- One feed motor drives two things in a ball feeder: a screw shaft beside it and an upright stirrer shaft.
- Datum: the point where motor axis and stirrer axis cross; distances run along the motor axis toward the motor.
- Stirrer gear: bevel, 48 teeth, module 1, apex at the datum, teeth from 18 to 24 mm radius. It turns at a third of motor speed.
- Screw shaft gear: 29 teeth, module 1, 7 mm wide, from 26 to 33 mm, on a parallel shaft 31 mm away.
- Motor shaft: 6 mm with a flat 0.5 mm deep; tip at 21 mm, flat ends at 33 mm. A wall stands at 34 mm.
- Load: 0.35 N·m at up to 100 rpm. Either driven side may jam and take it all.
- Dusty indoor air, no relubrication.
- 3,000 a year.

Both meshes lie within 15 mm of one short shaft, so one moulded cluster does both jobs: a 16-tooth bevel for the 3:1 drive and a 33-tooth spur, which the 31 mm distance calls for. Acetal runs dry.

The bevel is the weaker end. If the stirrer jams, 0.35 N·m at 7 mm mean radius gives 50 N. On 6 mm of face that is 50 / (6 × 0.875 × 0.3) = 32 MPa, about half of acetal's yield strength.

The bore is a D, 0.08 mm under the shaft's diameter, for a press fit. The bevel's thrust pushes the gear toward the motor, against the end of the flat, so nothing else has to hold it. A ring-shaped recess in the spur's face leaves a 2.5 mm web and a rim of similar thickness, so the teeth shrink evenly.

The part in CadQuery (millimetres):

```python
"""Motor gear."""

import math
import cadquery as cq

THROAT_X = 284
MODULE, BACKLASH = 1, 0.25  # backlash in modules
MOTOR_TEETH = 33
BEVEL_TEETH = 16
CROWN_TEETH = 48
SPUR_X = 310
SPUR_W = 7


def polar(radius, angle):
    return radius * math.cos(math.radians(angle)), radius * math.sin(math.radians(angle))


def level(z):
    return cq.Workplane("XY", origin=(0, 0, z))


def gear(teeth, z, cone=0):
    """Outline at height z of involute teeth of 20 degrees, the first on +x. With a pitch cone angle: a bevel gear's section, its apex at the origin."""
    lean, pressure = math.cos(math.radians(cone)), math.radians(20)
    pitch = MODULE * teeth / 2 / lean
    base, root, tip = pitch * math.cos(pressure), pitch - 1.25 * MODULE, pitch + MODULE
    middle = (base + tip) / 2

    def spot(k, hand, radius):
        roll = math.acos(min(base / radius, 1))
        half = (math.pi - BACKLASH) * MODULE / 4 / pitch + math.tan(pressure) - pressure - math.tan(roll) + roll
        if cone:
            radius = z * math.tan(math.radians(cone) + math.atan((radius - pitch) / pitch / math.tan(math.radians(90 - cone))))
        return polar(radius, 360 * k / teeth + hand * math.degrees(half) / lean)

    outline = level(z).moveTo(*spot(0, -1, root))
    for k in range(teeth):
        if k:
            outline = outline.lineTo(*spot(k, -1, root))
        outline = (
            outline.lineTo(*spot(k, -1, base))
            .threePointArc(spot(k, -1, middle), spot(k, -1, tip))
            .lineTo(*spot(k, 1, tip))
            .threePointArc(spot(k, 1, middle), spot(k, 1, base))
            .lineTo(*spot(k, 1, root))
        )
    return outline.close()


def bevel(teeth, mate, near, far):
    """A bevel gear's toothed cone between two distances from its apex."""
    cone = math.degrees(math.atan(teeth / mate))
    return cq.Workplane(obj=cq.Solid.makeLoft([gear(teeth, z, cone).val() for z in (near, far)], True))


spur, heel = SPUR_X - THROAT_X, MODULE * CROWN_TEETH / 2

# drawn from the bevel pair's apex
cluster = bevel(BEVEL_TEETH, CROWN_TEETH, heel - 6, spur)
cluster = cluster.union(gear(MOTOR_TEETH, spur).extrude(SPUR_W))

recess = (
    cq.Workplane("XZ")
    .polyline([(5.6, spur + SPUR_W), (5.9, spur + 2.5), (12.7, spur + 2.5), (13, spur + SPUR_W)])
    .close()
    .revolve(360, (0, 0), (0, 1))
)

# pressed on the 6 mm D shaft; the bevel's thrust keeps it against the flat's end
bore_d, flat = 5.92, 2.46
half_flat = math.sqrt((bore_d / 2) ** 2 - flat**2)
bore = (
    level(heel - 6)
    .moveTo(-half_flat, -flat)
    .threePointArc((0, bore_d / 2), (half_flat, -flat))
    .close()
    .extrude(spur + SPUR_W - heel + 6)
)

result = cluster.cut(recess).cut(bore)
```
